The output shaft of a hobby servo, 1.5 N m at stall. Heights are from the lower bearing's underside.

- Two ball bearings of 6 mm bore, at 0 to 2.5 and 15 to 17.5 mm.
- Driven at 43:13 by a 13-tooth pinion, module 0.4, 20°, shift +0.6, 11.2 mm away, teeth from 11.2 to 14.7 mm. A wheel below those teeth comes within 4 mm of the axis, and a lower one, at 3.4 to 4.6 mm, within 3.43 mm.
- The case walls are 8.9 mm from the axis.
- From below, a position sensor's plastic blade, 1.56 mm thick and 3 mm wide, enters to 2.2 mm and must follow without play.
- On top, hubs with the standard 25-tooth, 5.9 mm spline sit from 18.9 mm up and bear on the shaft's end at 21.8 mm. An M3 screw holds them and reaches down to 17.1 mm.
- Indoors, greased; 6,000 a year.

Gear, journals, spline and sensor socket all have to stay in line, so they are one piece. Metal injection moulding gives the teeth, spline and blind socket together; only the thread and the two 6 mm journals are machined afterwards.

The wheel has 43 teeth with a shift of −0.6, 17.4 mm over the tips, and a 3.1 mm face. It carries 1.5 / 0.0086 = 174 N. I estimate 600 MPa at the roots, so they have a 0.24 mm radius, and the teeth of 16MnCr5 are case-hardened.

Between the bearings the shaft is 6.7 mm across. That gives each inner ring a shoulder and clears the upper of the two neighbouring wheels by 0.65 mm. The lower one is closer: the draft thins the shaft to 6.56 mm there, which leaves 0.15 mm. Without the draft it would be 0.08 mm.

The weakest section in twist is the 5.3 mm spline root round the M3 hole, at about 57 MPa. The thread is 6 mm deep. The socket is 1.5 mm wide, so the blade is pressed by 0.06 mm and has no play.

CAD program (CadQuery, mm):

```python
"""Output gear. The lower bearing's underside lies at z = 22.9."""

import math
import cadquery as cq

DRAFT, LEAD_IN = 0.6, 0.3
M3_CORE = 2.5
DECK_TOP = 25.4
STAGES = [(0.3, 9, 51, 0.5), (0.3, 12, 48, 0.4), (0.4, 10, 35, 0.4), (0.4, 13, 43, 0.6)]
PRESSURE_ANGLE, ADDENDUM, BACKLASH = 20, 0.9, 0.025  # short tips keep a land on the pinions; the backlash comes off each tooth
WHEEL_ROOT = 0.24
EDGE = 0.15
BEARING_BORE = 6
BEARING_W = 2.5
LOWER_BEARING_Z = DECK_TOP - BEARING_W
UPPER_BEARING_Z = 37.9
OUTPUT_Z, OUTPUT_FACE, OUTPUT_SHOULDER = 34.4, 3.1, 6.7
SPLINE_D = 5.9
SPLINE_ROOT = 5.3
SPLINE_TEETH = 25
SPLINE_FOOT, SPLINE_TOP, SPLINE_THREAD, OUTPUT_CORE = 41.7, 44.7, 6, 9
SOCKET_W = 1.5
SOCKET_L = 4
SOCKET_DEPTH = 2.5


def level(z, way=1):
    """A sketch plane at that height, facing up or down."""
    return cq.Workplane(cq.Plane((0, 0, z), (1, 0, 0), (0, 0, way)))


def teeth(module, count, shift, z, radius):
    """Involute teeth, one of them on +x, with that radius in their roots."""
    a, pitch = math.radians(PRESSURE_ANGLE), module * count / 2
    base, tip, root = pitch * math.cos(a), pitch + module * (ADDENDUM + shift), pitch - module * (1.25 - shift)
    involute = lambda t: math.tan(t) - t
    half = lambda r: (math.pi / 2 + 2 * shift * math.tan(a) - BACKLASH / module) / count + involute(a) - involute(math.acos(base / r))
    at = lambda r, t: (r * math.cos(t), r * math.sin(t))
    foot, step = math.sqrt(root * (root + 2 * radius)), 2 * math.pi / count
    middle = (foot + tip) / 2
    lean = math.asin(radius / (root + radius))
    heel = half(foot) + lean  # where the root circle begins
    # halfway round the root radius
    turn = (math.pi / 2 - lean) / 2
    x, y = root + radius - radius * math.cos(turn), radius * math.sin(turn)
    bend, bend_angle = math.hypot(x, y), heel - math.atan2(y, x)

    outline = level(z).moveTo(*at(root, -heel))
    for t in (k * step for k in range(count)):
        outline = (
            outline.threePointArc(at(bend, t - bend_angle), at(foot, t - half(foot)))
            .threePointArc(at(middle, t - half(middle)), at(tip, t - half(tip)))
            .threePointArc(at(tip, t), at(tip, t + half(tip)))
            .threePointArc(at(middle, t + half(middle)), at(foot, t + half(foot)))
            .threePointArc(at(bend, t + bend_angle), at(root, t + heel))
            .threePointArc(at(root, t + step / 2), at(root, t + step - heel))
        )
    return outline.close()


def spline(z, play=0.0):
    tooth = [(SPLINE_ROOT, -0.38), (SPLINE_D, -0.12), (SPLINE_D, 0.12), (SPLINE_ROOT, 0.38)]  # diameter, and part of a pitch
    points = []
    for k in range(SPLINE_TEETH):
        for size, part in tooth:
            r, t = (size + play) / 2, (k + part) * 2 * math.pi / SPLINE_TEETH
            points.append((r * math.cos(t), r * math.sin(t)))
    return level(z).polyline(points).close()


def wheel_of(stage):
    module, _, count, shift = STAGES[stage]
    return module, count, -shift


def output_blank(stock):
    """Gear, journals and spline in one, with stock on the journals; the socket below drives the potentiometer."""
    journal = BEARING_BORE / 2 + stock
    lower_journal = (
        level(LOWER_BEARING_Z).circle(journal).extrude(BEARING_W)
        .faces("<Z").chamfer(LEAD_IN + stock)
    )
    return (
        teeth(*wheel_of(3), OUTPUT_Z, WHEEL_ROOT).extrude(OUTPUT_FACE)
        .union(level(OUTPUT_Z, -1).circle(OUTPUT_SHOULDER / 2).extrude(OUTPUT_Z - DECK_TOP, taper=DRAFT))
        .union(lower_journal)
        .union(level(OUTPUT_Z).circle(OUTPUT_SHOULDER / 2).extrude(UPPER_BEARING_Z - OUTPUT_Z))
        .union(level(UPPER_BEARING_Z).circle(journal).extrude(BEARING_W + 0.3))
        .union(level(UPPER_BEARING_Z).circle((SPLINE_D + 0.05) / 2).extrude(SPLINE_FOOT - UPPER_BEARING_Z))
        .union(spline(SPLINE_FOOT).extrude(SPLINE_TOP - SPLINE_FOOT))
        .cut(level(SPLINE_TOP, -1).circle((M3_CORE - 0.1) / 2).extrude(OUTPUT_CORE, taper=DRAFT))
        .cut(level(LOWER_BEARING_Z).slot2D(SOCKET_L, SOCKET_W).extrude(SOCKET_DEPTH))
        .cut(level(LOWER_BEARING_Z).slot2D(SOCKET_L + 2 * EDGE, SOCKET_W + 2 * EDGE).extrude(EDGE, taper=45))
    )


blank = output_blank(0)
gear = (
    blank
    .cut(level(SPLINE_TOP, -1).circle(M3_CORE / 2).extrude(SPLINE_THREAD + 1.5))
    .cut(level(SPLINE_TOP, -1).circle(3 / 2).extrude(SPLINE_THREAD))  # M3 for the horn's screw
)

result = gear
```
